This tool pushes a plastic collar down a steel stem until the collar is seated, once per machine cycle.

It sits in a vertical through-socket, 12 H7, in a steel plate 10 mm thick. Datum: the socket's axis and the plate's underside. An M5 set screw comes in from the side at half the plate's thickness and holds the tool. The tool must come out downward for exchange.

The stem is 8 mm across and may stand 0.2 mm off the axis. It passes up through the tool and ends 40 mm above the collar. The collar's flat top is a ring from 8 to 14 mm across. The machine's depth stop suits a pressing face 1 to 4 mm below the plate.

Normal push is about 320 N, and a jam gives 483 N upward. There is grease about. Five a year.

The stem has to go right through, so this is a flanged sleeve. I turn it from O1 tool steel, harden it against wear from stem and screw, and grind the shank.

The bore is 8.5 mm: 0.25 mm a side, just more than the 0.2 mm the stem may be off. A 1 mm countersink opens it to 10.5 mm and leads the stem in. That leaves a ring from 10.5 to 14 mm on the collar, 67 mm², so 320 N presses with 4.8 MPa and a jam with 7.2 MPa.

The flange is 20 mm across and 2 mm thick. It carries the push straight into the plate's underside, at 483 / 201 = 2.4 MPa, so the set screw only keeps the tool from dropping. The shank is 11.97 mm for a sliding fit and as long as the plate is thick. A small round relief where the shank meets the flange lets the grinding wheel run out and the flange seat flat.

The model, in CadQuery:

```python
"""Punch."""

import cadquery as cq

PLATE_T = 10
SOCKET, PUNCH_D, PUNCH_LIP, PUNCH_BORE, PUNCH_LEAD, SLIP = 12, 20, 2, 8.5, 1, 0.03  # tool socket 12 H7

LEAD, UNDERCUT = 0.5, 0.5  # lead-in chamfer; radius of the grinding relief

bore, shank = PUNCH_BORE / 2, (SOCKET - SLIP) / 2

# A hardened pin with a round relief between its shank and its head.
result = (
    cq.Workplane("XZ")
    .moveTo(bore, PUNCH_LEAD - PUNCH_LIP)
    .lineTo(bore + PUNCH_LEAD, -PUNCH_LIP)
    .lineTo(PUNCH_D / 2, -PUNCH_LIP)
    .lineTo(PUNCH_D / 2, 0)
    .lineTo(shank, 0)
    .threePointArc((shank - UNDERCUT, UNDERCUT), (shank, 2 * UNDERCUT))
    .lineTo(shank, PLATE_T - LEAD)
    .lineTo(shank - LEAD, PLATE_T)
    .lineTo(bore, PLATE_T)
    .close()
    .revolve(360, (0, 0, 0), (0, 1, 0))
)
```
